- Drives the rear axle of a solar toy car.
- Datum: inner face of the right-hand wall, which the axle passes through.
- Axle: plain 2 mm steel, 17.5 mm above the floor, with 1.1 mm of side play each way from its middle position.
- Pinion: 14 teeth, module 0.75, 20°, profile shift 0.4, 7 mm wide, its middle 15 mm from the datum. Centres 20.15 mm, up to 0.3 mm off.
- Reduction: about 2.7 to 1. Torque: 2.6 mN m at most. Runs dry on smooth floors.
- Assembly: the car lies on its right wall, and a child pushes the axle, with its left wheel on, down through the gear with at most 60 N, until this wheel meets the left wall. The gear must end up at its place without measuring.
- One small tool is affordable at 5,000 a year.

With 38 teeth the ratio is 2.71 and the gear is 30.6 mm across, which leaves 2.2 mm above the floor. It is moulded in acetal, which runs dry.

The teeth are 3 mm wide, since the 7 mm pinion covers the side play. A hub makes the gear 15.4 mm long overall. It stands on the wall while the axle is pushed through, so it backs the push and sets the gear's place. With the axle in its middle position the hub's end is 1.1 mm from the wall, and the teeth are centred on the pinion.

Only three ribs under the teeth grip, 2 mm long on a 1.92 mm circle. They yield, so the push stays near 130 MPa × 1.5 mm² × 0.2 = 39 N. The rest of the bore slides at 2.15 mm and widens along the hub for draft. The hub is 6 mm thick at its root, tapers by 1° a side, and has a 0.3 mm fillet there.

The model, in CadQuery:

```python
"""Axle gear. The ribs lie under the teeth; the long hub spaces the gear from the right wall.

z = 0 is the teeth's face away from that wall, 16.5 mm from it with the axle in its middle position, and z runs towards the wall.
MESH_Y and GEAR_Y are measured from the car's middle, which is 28 mm from the wall.
"""

import cadquery as cq
from math import acos, cos, degrees, pi, radians, sin, tan

BOARD = 3
AXLE_D = 2
SIDE_PLAY = 2.2  # of each axle, both ways together
LEAD_IN, ROOT_FILLET, DRAFT = 0.3, 0.3, 1
BORE_D, RIBS, RIB_ARC, RIB_RAMP = 2.15, 3, 15, 0.5  # each rib is 0.25 wide
RIB_GRIP = 0.08  # the ribs' crests stand on a circle this much smaller than the shaft
GEAR_RIB_L = 2
BORE_DRAFT = 0.5
BODY_W = 62
INSIDE_W = BODY_W - 2 * BOARD


def along(start, angle, distance):
    """The point at that distance and angle from start."""
    return start[0] + distance * cos(radians(angle)), start[1] + distance * sin(radians(angle))


MODULE, PRESSURE_ANGLE, SHIFT = 0.75, 20, 0.4  # to clear the floor by 2.2
GEAR_TEETH = 38
DEDENDUM = 1.45
TOOTH_THINNING = 0.1
MESH_Y, GEAR_W, GEAR_HUB_D = 13, 3, 6
GEAR_Y = MESH_Y - GEAR_W / 2
GEAR_L = (INSIDE_W - SIDE_PLAY) / 2 - GEAR_Y  # the hub reaches the right wall, which backs the press and sets the gear's place


def gear_outline(teeth):
    """Involute teeth, with one of them on +x."""
    pressure, pitch = radians(PRESSURE_ANGLE), MODULE * teeth / 2
    base, tip, root = pitch * cos(pressure), pitch + MODULE * (1 + SHIFT), pitch - MODULE * (DEDENDUM - SHIFT)
    thickness = MODULE * (pi / 2 + 2 * SHIFT * tan(pressure)) - TOOTH_THINNING
    foot = max(base, root + 0.4 * MODULE)  # where the flank meets the rounded root

    def flank(r, middle, side):
        roll = acos(base / r)
        half = thickness / (2 * pitch) + tan(pressure) - pressure - tan(roll) + roll
        return along((0, 0), middle + side * degrees(half), r)

    radii = [foot + (tip - foot) * i / 4 for i in range(5)]
    outline = cq.Workplane("XY")
    for k in range(teeth):
        middle, following = k * 360 / teeth, (k + 1) * 360 / teeth
        outline = (
            outline.spline([flank(r, middle, -1) for r in radii])
            .threePointArc(along((0, 0), middle, tip), flank(tip, middle, 1))
            .spline([flank(r, middle, 1) for r in reversed(radii)])
            .threePointArc(along((0, 0), (middle + following) / 2, root), flank(foot, following, -1))
        )
    return outline.close()


def ribbed_bore(shaft_d, depth, ribs_at, rib_l):
    """A sliding bore with its lead-in at z = 0, and crush ribs that rise by a ramp to begin at ribs_at."""
    wall, crest, end = BORE_D / 2, (shaft_d - RIB_GRIP) / 2, ribs_at + rib_l
    bore = (
        cq.Workplane("XZ")
        .polyline([(0, 0), (wall + LEAD_IN, 0), (wall, LEAD_IN), (wall, depth), (0, depth)])
        .close()
        .revolve(360, (0, 0), (0, 1))
    )
    rib = (
        cq.Workplane("XZ")
        .polyline([(wall, ribs_at - RIB_RAMP), (wall, end), (crest, end), (crest, ribs_at)])
        .close()
        .revolve(RIB_ARC, (0, 0), (0, 1))
    )
    for k in range(RIBS):
        bore = bore.cut(rib.rotate((0, 0, 0), (0, 0, 1), k * 360 / RIBS))
    return bore


gear = (
    gear_outline(GEAR_TEETH)
    .extrude(GEAR_W)
    .faces(">Z")
    .workplane(origin=(0, 0, GEAR_W))
    .circle(GEAR_HUB_D / 2)
    .extrude(GEAR_L - GEAR_W, taper=DRAFT)
    .faces("%CONE")
    .edges("%CIRCLE")
    .fillet(ROOT_FILLET)
)
hub_bore = (
    cq.Workplane("XY", origin=(0, 0, GEAR_W))
    .circle(BORE_D / 2)
    .extrude(GEAR_L - GEAR_W, taper=-BORE_DRAFT)
)

result = gear.cut(ribbed_bore(AXLE_D, GEAR_L, GEAR_W - GEAR_RIB_L, GEAR_RIB_L)).cut(hub_bore)
```
